This cover closes one empty height unit at the front of a 10-inch network cabinet, keeping out fingers and stopping warm air; 20,000 a year are needed, cheaply, in light grey RAL 7035 for dry indoor use. Measured from the unit's centre on the rails' front plane, the rails' inner edges are at x = ±111.125 mm and their holes, for M6 cage nuts, at x = ±118.25 and z = ±15.875 mm, with each row up to 1 mm out sideways; like covers fill the units beyond z = ±22.225 mm and must not touch it, yet no gap may admit a 3 mm rod. It must be 254 to 255 mm wide, at most 15 mm deep and 150 g, come out forwards past its neighbours, and take a palm's push of 150 N at mid-face with no more than 1 mm of sag and no permanent set.

The push decides the shape. A flat steel plate stiff enough for it would weigh about 310 g, so I fold 1 mm DC01 sheet into a shallow channel with flat ears.

At 12 mm depth the flange edges see 106 MPa, against a yield of at least 140; at 10 mm they would see 151. The flanges are 214 mm long and nominally clear each rail by 4.1 mm. Reliefs 2 mm wide part each fold from its flat ear so that the sheet doesn't tear, and are too narrow for the rod.

A height of 43.65 mm leaves 0.8 mm between bare neighbours. The slots, 9.5 × 6.6 mm, lie lengthwise, because the rails err sideways; an M6 screw keeps about 1.65 mm either way after coating.

At 20,000 a year a progressive die pierces, trims and folds the piece from coil. Vibratory deburring follows, because a belt can't reach all the edges of a folded channel, then powder coat, which also covers the cut edges.

The part in CadQuery (millimetres):

```python
"""Panel. A shallow channel with two flat ears. Origin: middle of the front face; the flanges point to +Y."""

import cadquery as cq

UNIT = 44.45
UNIT_GAP = 0.8  # to the neighbouring panel
WIDTH = 254
HEIGHT = UNIT - UNIT_GAP
SLOT_PITCH_X = 236.5
SLOT_PITCH_Z = 31.75
SLOT_LENGTH = 9.5
SLOT_WIDTH = 6.6  # M6 clearance, ISO 273 medium
SHEET = 1  # stock gauge
BEND_RADIUS = 0.8  # inside
DEPTH = 12
FLANGE_LENGTH = 214  # passes the 222.25 opening between the rails
EAR_RADIUS = 3
FLANGE_RADIUS = 4
RELIEF_WIDTH = 2
RELIEF_DEPTH = BEND_RADIUS + 1.5 * SHEET  # half a thickness past the fold
EAR_ROOT = FLANGE_LENGTH / 2 + RELIEF_WIDTH

# Channel
cavity = (
    cq.Workplane("XY")
    .box(2 * EAR_ROOT, DEPTH, HEIGHT - 2 * SHEET, centered=(True, False, True))
    .edges("|X and <Y")
    .fillet(BEND_RADIUS)
    .translate((0, SHEET, 0))
)
panel = (
    cq.Workplane("XY")
    .box(2 * EAR_ROOT, DEPTH, HEIGHT, centered=(True, False, True))
    .edges("|X and <Y")
    .fillet(BEND_RADIUS + SHEET)
    .cut(cavity)
)

# Ears
ears = (
    cq.Workplane("XZ")
    .rect(WIDTH, HEIGHT)
    .extrude(-SHEET)
    .edges("|Y")
    .fillet(EAR_RADIUS)
    .cut(cq.Workplane("XZ").rect(2 * EAR_ROOT, HEIGHT).extrude(-SHEET))
)
panel = panel.union(ears)

# Screw slots, and a round-ended relief at each end of each fold
slots = (
    cq.Workplane("XZ")
    .rarray(SLOT_PITCH_X, SLOT_PITCH_Z, 2, 2)
    .slot2D(SLOT_LENGTH, SLOT_WIDTH)
    .extrude(-DEPTH)
)
reliefs = (
    cq.Workplane("XZ")
    .rarray(FLANGE_LENGTH + RELIEF_WIDTH, HEIGHT, 2, 2)
    .slot2D(2 * RELIEF_DEPTH, RELIEF_WIDTH, 90)
    .extrude(-DEPTH)
)
panel = panel.cut(slots).cut(reliefs)

# Free corners of the flanges
result = panel.edges("|Z").edges(">Y").fillet(FLANGE_RADIUS)
```
